Joins a crawler's camera to its lift links and passes the wires on; 200 a year. Origin: camera axis at the mount's front face.
- Camera: 50 mm bore slides on 11 mm, with an O-ring; three M2.5 screws at 90°, 210°, 330°, 3.8 ahead. A 36 mm socket plate is bonded inside, its back level with the front face; its leads need 12 mm behind it.
- Inner links, 5 thick, 15 wide, inner faces x ±20.5: pivots 28 up, 35 back. Outer links, 7 thick, 15 wide, x ±30.5: 44 up, 47 back. M5 shoulder screws, 1 mm bush flanges; swing 0 to 66°.
- Lamp on top: 14 mm sealed stem 12 back, reaching down to 47.5 up; the lamp's 6 mm socket, 5 long, is bonded right below it; M3 at 23.5 and 32.5 back.
- M8 cable gland at the rear, M6 fill valve.
- Lowered, it must clear the lid (20 up, from 27 back) and a trough: floor 38.5 down, 28 wide, sides at 64°.
- 2.5 kg, centred 90 ahead; 1 bar outside.

Lowered, the mount drops in front of the nose while its upper half reaches back over the lid. So it is a stepped block: an 18 mm plate below and a 55 mm deep head above, whose underside clears the lid by 0.5 mm. I mill it from aluminium to keep weight off the lift, and black anodise it.

The lower flanks slope at 64° and stay about 1 mm off the trough. Recesses on each side let the links swing; the inner one clears the level link by 0.6 mm. The pivots screw into solid metal between the recesses, 7.3 mm deep. The load's 3 N m about the pivots becomes less than 100 N in each link.

A 49.95 mm spigot carries the camera. The 36 mm socket bore inside it stops 3 mm short of the plate's back, so the room stays closed without a cover. Drilled ways join gland, valve, socket and lamp stem within the head, and no lead runs outside.

The model, in build123d:

```python
"""Camera mount. x runs across, y up and z forward, so UP in the code points forward, DOWN to the rear and BACK up."""

import math
from build123d import *

THREAD_PITCH = {1.6: 0.35, 2: 0.4, 2.5: 0.45, 3: 0.5, 4: 0.7, 5: 0.8, 6: 1, 8: 1.25, 13: 1, 16: 1.5, 20: 1.5}
DRILL_POINT = 140
LEAD_IN = 0.5
HALF = 40
LINK_W = 15
STAGGER = (12, 16)
INNER_X = (20.5, 25.5)
OUTER_X = (30.5, 37.5)
LINK_EYE_R = 7.5
BUSH_FLANGE = 1
WING_ANGLE = 64
MOUNT_HALF, MOUNT_TOP, MOUNT_BOTTOM, MOUNT_KEEL, MOUNT_T, MOUNT_DEEP, MOUNT_R = 32, 52.5, -37.5, 13.3, 18, 55, 5
INNER_PIN = (28, -35)
OUTER_PIN = (INNER_PIN[0] + STAGGER[1], INNER_PIN[1] - STAGGER[0])
SPIGOT_L, SOCKET_D, SOCKET_DEEP, MOUNT_WAY_Y, CROSS_WAY_Y, MOUNT_GLAND_X, STEM_Z, BARREL_SCREW_Z = 11, 36, 15, 42, 39.5, 11, -12, 3.8
BARREL_SCREWS = (90, 210, 330)
BARREL_BORE = 50
WAY_D = 5
SHOE_SCREWS = (-23.5, -32.5)
STEM_D = 14
STEM_FOOT = MOUNT_TOP - 5
STEM_BORE = 6
UP = (0, 0, 1)
DOWN = (0, 0, -1)
LEFT = (1, 0, 0)
BACK = (0, 1, 0)
CUT = Mode.SUBTRACT


def at(point, way=UP, x=None):
    """The place at a point whose z axis runs along way."""
    return Plane(point, x_dir=x, z_dir=way).location


def polar(radius, degrees):
    return radius * math.cos(math.radians(degrees)), radius * math.sin(math.radians(degrees))


def outline(*corners):
    """A polygon; a corner (x, y, r) is rounded."""
    face = Face(Wire.make_polygon([c[:2] for c in corners]))
    for x, y, r in (c for c in corners if len(c) == 3):
        face = face.fillet_2d(r, [face.vertices().sort_by_distance((x, y, 0))[0]])
    return face


def both_sides(*corners):
    """A polygon from the corners of its half at +x."""
    return outline(*corners, *[(-c[0], *c[1:]) for c in reversed(corners)])


def oblong(x0, x1, y0, y1, r=0):
    return outline(*[(x, y, r) if r else (x, y) for x, y in ((x0, y0), (x1, y0), (x1, y1), (x0, y1))])


def prism(face, axis, start, end, mode=Mode.ADD):
    """Extrudes a sketch along an axis. Its x and y are y and z for "x", x and z for "y"."""
    plane = {"x": Plane.YZ.offset(start), "y": Plane.XZ.offset(-start), "z": Plane.XY.offset(start)}[axis]
    extrude(plane.location * face, end - start, dir={"x": LEFT, "y": BACK, "z": UP}[axis], mode=mode)


def turned(profile, mode=Mode.ADD):
    """Revolves corners (radius, z) about z."""
    revolve(Plane.XZ.location * outline(*profile), Axis.Z, mode=mode)


def holes(points, way, profile):
    """Cuts holes of the profile (radius, depth) at points of a face that looks along way."""
    corners = [(0, 0), *profile] + [(0, profile[-1][1])] * bool(profile[-1][0])
    cutter = Solid.revolve(Face(Wire.make_polygon([(r, 0, -depth) for r, depth in corners])), 360, Axis.Z)
    add([at(p, way) * cutter for p in points], mode=CUT)


def drill_point(d, depth):
    return [(d / 2, depth), (0, depth + d / 2 / math.tan(math.radians(DRILL_POINT / 2)))]


def drilled(points, way, d, depth, blind=False):
    holes(points, way, [(d / 2, 0), *(drill_point(d, depth) if blind else [(d / 2, depth)])])


def bored(points, way, d, depth):
    """A seat with a lead-in."""
    holes(points, way, [(d / 2 + LEAD_IN, 0), (d / 2, LEAD_IN), (d / 2, depth)])


def tapped(points, way, size, depth):
    """A blind thread; the tap drill goes 1.6 pitches deeper."""
    core = size - THREAD_PITCH[size]
    holes(points, way, [(size / 2, 0), (size / 2, depth), (core / 2, depth), *drill_point(core, depth + 1.6 * THREAD_PITCH[size])])


def mount_front():
    flank_top = MOUNT_BOTTOM + (MOUNT_HALF - MOUNT_KEEL) * math.tan(math.radians(WING_ANGLE))
    return both_sides((MOUNT_KEEL, MOUNT_BOTTOM, 4), (MOUNT_HALF, flank_top, 10), (MOUNT_HALF, MOUNT_TOP, MOUNT_R))


def barrel_screws(radius):
    return [((*polar(radius, a), BARREL_SCREW_Z), (*polar(1, a), 0)) for a in BARREL_SCREWS]


(iy, iz), (oy, oz), low, high = INNER_PIN, OUTER_PIN, MOUNT_BOTTOM - 1, MOUNT_TOP + 1
chin, roof, spigot = iy - LINK_W / 2, iy + LINK_W / 2 + 0.6, BARREL_BORE / 2 - 0.025
with BuildPart() as mount:
    prism(mount_front(), "z", -MOUNT_DEEP, 0)
    prism(outline((low, -MOUNT_T), (chin, -MOUNT_T, 5.2), (chin, iz - 6), (roof - 0.6, -MOUNT_DEEP), (low, -MOUNT_DEEP)), "x", -HALF, HALF, CUT)
    for s in (1, -1):
        out, inner, outer = (s, 0, 0), s * (INNER_X[0] - BUSH_FLANGE), s * (OUTER_X[0] - BUSH_FLANGE)
        prism(outline((0, -MOUNT_T - 6), (roof, -MOUNT_T - 6, 5.2), (roof, -2 * MOUNT_DEEP), (0, -2 * MOUNT_DEEP)), "x", inner, s * HALF, CUT)
        prism(oblong(0, high, -2 * MOUNT_DEEP, oz + LINK_EYE_R + 2), "x", outer, s * HALF, CUT)
        tapped([(inner, iy, iz)], out, 5, 7.3)
        tapped([(outer, oy, oz)], out, 5, 7.3)
    turned([(0, 0), (spigot, 0), (spigot, SPIGOT_L - 1), (spigot - 1, SPIGOT_L), (0, SPIGOT_L)])
    drilled([(0, 0, SPIGOT_L)], UP, SOCKET_D, SPIGOT_L + SOCKET_DEEP)
    for point, way in barrel_screws(BARREL_BORE / 2):
        tapped([point], way, 2.5, 3.8)
    # ways for the lead: from the gland, across, down to the camera's socket and up to the lamp
    drilled([(0, MOUNT_TOP, STEM_Z)], BACK, STEM_BORE, MOUNT_TOP - SOCKET_D / 2 + 1)
    bored([(0, MOUNT_TOP, STEM_Z)], BACK, STEM_D, MOUNT_TOP - STEM_FOOT + 0.1)
    holes([(MOUNT_GLAND_X, MOUNT_WAY_Y, -MOUNT_DEEP)], DOWN, [(4, 0), (4, 7), (3.375, 7), *drill_point(6.75, MOUNT_DEEP + STEM_Z + 3)])
    holes([(MOUNT_HALF, CROSS_WAY_Y, STEM_Z)], LEFT, [(3, 0), (3, 6), (WAY_D / 2, 6), *drill_point(WAY_D, MOUNT_HALF)])
    tapped([(0, MOUNT_TOP, z) for z in SHOE_SCREWS], BACK, 3, 6.3)

result = mount.part
```
